This piece joins a folding rotor arm of a heavy-lift drone to the hinge half on its frame. The datum is midway between two vertical 8 mm pins at y ±19, with x outward and z up.

- Fixed half: lugs of 8 mm radius round both pins, at z within ±4.5 and from 16 to 24 above and below. Its body's corner is at x -17.16, y 27.
- Pin at y +19: fold axis, 130° toward +y, in two flanged bushes, 10 mm outside, 9.5 long, flanges 1 thick.
- Pin at y -19: locks the arm open.
- Arm: square aluminium tube, 35 outside, 2 wall, inside corners of 3 mm radius, starting at x 25. Two 4.5 mm screw holes in its underside, at x 40 and 58.
- Motor leads: in a 15.4 mm conduit along x, guided by a liner 19.7 across and 14 long.

Full thrust is 285 N upward at x 608.5. It works in rain and dust. We need 360 a year.

Thrust puts 285 x 0.6085 = 173 N m on the joint. Lugs from z 5 to 14.9, above and below the middle, fit between the fixed ones and leave room for the bush flanges. Their centres are 19.9 mm apart, so each lug takes 173 / 0.0199 / 2 = 4.35 kN. Beside the 10 mm bush bore, (16 - 10) x 9.9 = 59 mm² carries it at 73 MPa.

I mill it from 7075-T6 and ream the pin bores through both lugs. On the lock side a face at x 8 meets the tips of the fixed lugs and stops the arm open. The body starts at 8 / tan 25° = 17.16 mm, where the corners of the two halves meet at 130°.

A spigot 30.8 mm square and 45 long leaves 0.1 mm a side for adhesive in the tube, and two M4 screws back up the bond. The leads pass through an 18 mm bore, with a 20 mm seat for the liner.

The part in OpenSCAD (millimetres):

```openscad
// Arm root.

$fn = 96;

LEAD = 0.5;  // lead-in of bores; the spigot's is twice this
GAP = 48;
FINGER_W = 54;
PIN_Y = 19;
PIN_D = 8;
FOLD = 130;
KNUCKLE_R = FINGER_W / 2 - PIN_Y;
SETBACK = round(100 * KNUCKLE_R / tan((180 - FOLD) / 2)) / 100;  // this face stops the folded arm
KNUCKLE_FILLET = 6.5;
ROOT_KNUCKLE = [5, 14.9];
CABLE_BORE = 18;
GUIDE = [19.7, 16, 14];  // a liner in each half: outside, bore, length
GUIDE_SEAT = 20;
BUSH_D = 10;
ROOT_FACE = 25;
SPIGOT_L = 45;
SPIGOT_R = 3.5;
BOND = 0.1;
ROOT_SCREWS = [40, 58];
TUBE = 35;
TUBE_WALL = 2;

eps = 0.01;
lap = 1;  // overlap of joined bodies

low = ROOT_KNUCKLE[0];
high = ROOT_KNUCKLE[1];
side = TUBE - 2 * TUBE_WALL - 2 * BOND;

// A through bore about z = 0, with a lead-in at each end.
module reamed(d, length) {
    r = d / 2;
    h = length / 2;
    rotate_extrude()
        polygon([
            [0, h + eps], [r + LEAD, h + eps], [r + LEAD, h], [r, h - LEAD],
            [r, LEAD - h], [r + LEAD, -h], [r + LEAD, -h - eps], [0, -h - eps]
        ]);
}

// Plan of the two lugs round the pins, filleted to the body and running into it.
module lugs() {
    for (m = [0, 1])
        mirror([0, m]) {
            translate([0, PIN_Y])
                circle(KNUCKLE_R);
            translate([0, PIN_Y - KNUCKLE_R])
                square([SETBACK + lap, 2 * KNUCKLE_R]);
            translate([SETBACK - KNUCKLE_FILLET, PIN_Y - KNUCKLE_R - KNUCKLE_FILLET])
                difference() {
                    square(KNUCKLE_FILLET + lap);
                    circle(KNUCKLE_FILLET);
                }
        }
}

// Plan of the slots for the other half: deep beside the fold pin, and down to the open stop beside the lock pin.
module knuckle_slots() {
    deep = SETBACK + 2 * lap;  // the body closes the slot at SETBACK
    polygon([[-12, -30], [KNUCKLE_R, -30], [KNUCKLE_R, 0], [deep, 0], [deep, 30], [-12, 30]]);
}

// A hinge half: a body that ends at x = ROOT_FACE, and its slotted lugs.
module fork() {
    difference() {
        linear_extrude(GAP, center = true)
            lugs();
        for (s = [[-low, 2 * low], [high, GAP], [-high - GAP, GAP]])
            translate([0, 0, s[0]])
                linear_extrude(s[1])
                    knuckle_slots();
    }
    translate([SETBACK, -FINGER_W / 2, -GAP / 2])
        cube([ROOT_FACE - SETBACK, FINGER_W, GAP]);
}

// spigot, bonded into the arm
module spigot() {
    c = side / 2 - SPIGOT_R;
    length = SPIGOT_L + lap;
    translate([ROOT_FACE - lap, 0, 0])
        rotate([0, 90, 0])
            hull()
                for (x = [-c, c], y = [-c, c])
                    translate([x, y, 0]) {
                        cylinder(r = SPIGOT_R, h = length - 2 * LEAD);
                        translate([0, 0, length - 2 * LEAD])
                            cylinder(r1 = SPIGOT_R, r2 = SPIGOT_R - 2 * LEAD, h = 2 * LEAD);
                    }
}

difference() {
    union() {
        fork();
        spigot();
    }
    translate([(ROOT_FACE + SPIGOT_L) / 2, 0, 0])
        rotate([0, 90, 0])
            reamed(CABLE_BORE, ROOT_FACE + SPIGOT_L);
    rotate([0, 90, 0])
        cylinder(d = GUIDE_SEAT, h = 2 * (SETBACK + GUIDE[2]), center = true);
    for (pin = [[PIN_Y, BUSH_D], [-PIN_Y, PIN_D]])
        translate([0, pin[0], 0])
            reamed(pin[1], 2 * high);
    for (x = ROOT_SCREWS)
        translate([x, 0, -GAP])
            cylinder(d = 4, h = GAP);
}
```
